- Streamlined cover over the hub of a six-blade wind turbine. The owner fits it last and takes it off to reach the shaft nut.
- Datum: the plane of the blade seats, on the shaft's axis.
- Hub: a drum 132 mm across, from 5 ahead to 21 behind. Midway between the blades its rim has six ramped hooks, 8 mm wide, rising aft from 15 to 21 behind, where they reach radius 68.3.
- The shaft's end stands 23 mm ahead.
- Blade roots leave the hub every 60 degrees. They are about 37 mm wide at radius 66 and flare to about 43 at radius 68.5. Up to radius 66 they reach 23 mm ahead. Beyond radius 70 the blades spread out over the hub's sides.
- Turns at up to 1,460 rpm; sun, rain, frost.
- 20,000 a year.

The blades are already in place when the cone goes on, so its skirt is split into six fingers that slide between them. The notches are 36 mm wide at the front and 45 at the seat plane, where the roots flare. Outside, the skirt is 137 mm across, 1.5 mm inside the blades' spread.

Each finger has a window that drops over a hook. The cone pushes on without tools, and the hooks overlap the fingers by 2 mm. A gap of 0.4 mm behind each hook allows for paint and tolerances.

At speed the fingers want to fly outward and unhook. A thin web ties each one to the dome's crown and ends on the hub's face, which also stops the cone. I estimate 0.4 mm of spread at 1,460 rpm, to be tested.

ASA keeps its colour and toughness in sunlight. The wall is 2.2 mm, and slides in the mould form the windows.

The model, in FreeCAD:

```python
"""Nose cone. Six fingers reach between the blades and clip over the hub's barbs; six webs bear on its face and keep the fingers from spreading."""

import math
import FreeCAD as App
import Part
from FreeCAD import Vector

BLADES = 6
EDGE = 0.5  # a window starts this far ahead of its barb, and its cutter this far inside the skirt
CAST_DRAFT = 1.5
MOULD_DRAFT = 1
HUB_DEPTH = 21
SEAT_DEPTH = 5
SEAT_PLAY = 0.2
CONE_TIP_Z, CONE_END_Z, CONE_WALL = -72, 24, 2.2
CONE_CURVE = [(0, CONE_TIP_Z), (26, CONE_TIP_Z), (67.5, -41), (68, 2)]  # Bezier points of the dome: radius, z
CONE_R = 68.5
CONE_WEB, CONE_WEB_T = ((53, -SEAT_DEPTH), (10, -69.5)), 0.9  # the free edge of the web that ties each finger to the dome's crown: radius, z
CONE_NOTCH_W, CONE_NOTCH_Z, CONE_NOTCH_R = 36, -27, 6
CONE_MOUTH_W = 45  # a notch widens to this at the seat plane, to pass the blends of the blades' roots
BARB_W = 8
BARB_Z = 15
BARB_FLARE = 35
BARB_PLAY = 0.4  # the barbs drop in over the hub's coat and the tolerances of both pieces
WINDOW_Z = (BARB_Z - EDGE, HUB_DEPTH + BARB_PLAY)

AXIS = Vector(0, 0, 1)


def tan(degrees):
    return math.tan(math.radians(degrees))


def spaced(count, first=0):
    return [first + 360 * k / count for k in range(count)]


def around(shape, first=0):
    return [shape.rotated(Vector(), AXIS, angle) for angle in spaced(BLADES, first)]


def polygon(points):
    return Part.makePolygon(points + points[:1])


def dome_curve(scale=1):
    curve = Part.BezierCurve()
    curve.setPoles([Vector(r * scale, 0, z * scale) for r, z in CONE_CURVE])
    return curve.toShape()


def cone_shell():
    outer = dome_curve()
    inner = []
    for k in range(9):
        u = outer.getParameterByLength(outer.Length * k / 8)
        inner.append(outer.valueAt(u) + outer.tangentAt(u).cross(Vector(0, 1, 0)) * CONE_WALL)
    spline = Part.BSplineCurve()
    spline.interpolate(Points=inner, InitialTangent=outer.tangentAt(0), FinalTangent=outer.tangentAt(1))
    rim = Part.makePolygon([
        outer.valueAt(1),
        Vector(CONE_R, 0, CONE_END_Z),
        Vector(CONE_R - CONE_WALL, 0, CONE_END_Z),
        inner[-1],
    ])
    tip = Part.LineSegment(inner[0], outer.valueAt(0)).toShape()
    profile = Part.Wire([outer] + rim.Edges + [spline.toShape(), tip])
    return Part.Face(profile).revolve(Vector(), AXIS, 360)


def cone_window():
    near, depth = BARB_W / 2 + SEAT_PLAY, 2 * CONE_WALL
    far = near + depth * tan(BARB_FLARE)
    r = CONE_R - CONE_WALL - EDGE
    points = [(r, -near), (r + depth, -far), (r + depth, far), (r, near)]
    profile = polygon([Vector(x, y, WINDOW_Z[0]) for x, y in points])
    return Part.Face(profile).extrude(Vector(0, 0, WINDOW_Z[1] - WINDOW_Z[0]))


def cone_web():
    """A drafted web from its free edge out into the dome's wall; it ends on the hub's face."""
    foot, crown = (Vector(r, 0, z) for r, z in CONE_WEB)
    inset = 1 - CONE_WALL / 2 / CONE_R
    along = (foot - crown).normalize()
    outward = (crown - foot).cross(Vector(0, 1, 0)).normalize()
    sections = []
    for depth in (0, CONE_R / 2):
        growth = depth * tan(MOULD_DRAFT)
        centre = (foot + crown) * 0.5 + outward * depth
        a = along * (CONE_R + growth)
        b = Vector(0, CONE_WEB_T / 2 + growth, 0)
        sections.append(polygon([centre - a - b, centre + a - b, centre + a + b, centre - a + b]))
    web = Part.makeLoft(sections, True, True)

    middle = dome_curve(inset)
    sides = Part.makePolygon([middle.valueAt(1), Vector(), middle.valueAt(0)])
    dome = Part.Face(Part.Wire([middle] + sides.Edges))
    dome = dome.translated(Vector(0, -CONE_WALL, 0)).extrude(Vector(0, 2 * CONE_WALL, 0))
    below = Part.makeBox(2 * CONE_R, 2 * CONE_R, 2 * CONE_R, Vector(-CONE_R, -CONE_R, foot.z - 2 * CONE_R))
    return web.common(dome).common(below)


def cone_notch():
    end = CONE_END_Z + 1
    side = [(CONE_NOTCH_W / 2, CONE_NOTCH_Z), (CONE_MOUTH_W / 2, 0), (CONE_MOUTH_W / 2 + end * tan(CAST_DRAFT), end)]
    points = side + [(-y, z) for y, z in side[::-1]]
    profile = polygon([Vector(CONE_R / 2, y, z) for y, z in points])
    notch = Part.Face(profile).extrude(Vector(CONE_R, 0, 0))
    corners = [
        e for e in notch.Edges
        if abs(e.CenterOfMass.z - CONE_NOTCH_Z) < 1e-4 and abs(e.CenterOfMass.y) > 1
    ]
    return notch.makeFillet(CONE_NOTCH_R, corners)


shell, window, web = cone_shell(), cone_window(), cone_web()
part = shell.fuse(around(web, 180 / BLADES)).removeSplitter()
part = part.cut(around(window, 180 / BLADES))
part = part.cut(around(cone_notch()))

result = part.removeSplitter()
Part.show(result)
```
